- Job: one of two pins that hold the middle of a flat spring inside a corkscrew's handle. It also ties the two liners together there.
- Datum: the handle's mid-plane, on the pin's axis.
- The spring is 2.44 mm thick and about 5.8 mm wide at this place, in a 2.5 mm slot.
- A 1.2 mm steel liner lies on each side; the outer faces are 4.9 mm apart.
- Grip scales are glued flat over both liners afterwards, so nothing may stand proud.
- The spring pushes sideways with about 270 N at rest and 480 N for a moment as a tool swings past its corner.
- Water can creep in, and nobody can reach the pin again.
- 100,000 a year.

Since scales cover it for good, this is a rivet with both heads flush: 4.9 mm long, with 90 degree cones that grow from the shank to 2.7 mm at the liners' faces. Each cone is only 0.35 mm deep. As the liner is countersunk on both faces, about half of its 1.2 mm bears on the straight shank.

The shank is 2 mm. With a 2.1 mm hole, the spring keeps about 1.8 mm of metal on either side. Shear at the peak is 480 / (2 x 3.14) = 76 MPa. Bending is the harsher case: taken as a beam between the middles of the liners, it reaches about 380 MPa. That's pessimistic for so short a pin, but it rules out soft wire. I use drawn 304 stainless, which also stands the damp, and the joint should be tested over many cycles.

One head is cold formed from the wire. The other is spun over in the liner's countersink once the spring is in.

The part in FreeCAD (millimetres):

```python
"""Centre pin."""

import FreeCAD as App
import Part
from FreeCAD import Vector

GAP = 2.5
LINER_T = 1.2
LINER_TOP = GAP / 2 + LINER_T
PIN_D = 2
CENTRE_PIN = (PIN_D, 2.7, 2 * LINER_TOP)  # flush with the liners, under the scales


def rivet(d, head_d, span):
    """A pin as set, with a flush countersunk head at each end."""
    z = span / 2
    head_h = (head_d - d) / 2
    neck_z = z - head_h
    shank = Part.makeCylinder(d / 2, 2 * neck_z, Vector(0, 0, -neck_z))
    bottom = Part.makeCone(head_d / 2, d / 2, head_h, Vector(0, 0, -z))
    top = Part.makeCone(d / 2, head_d / 2, head_h, Vector(0, 0, neck_z))
    return shank.multiFuse([bottom, top]).removeSplitter()


result = rivet(*CENTRE_PIN)
Part.show(result)
```
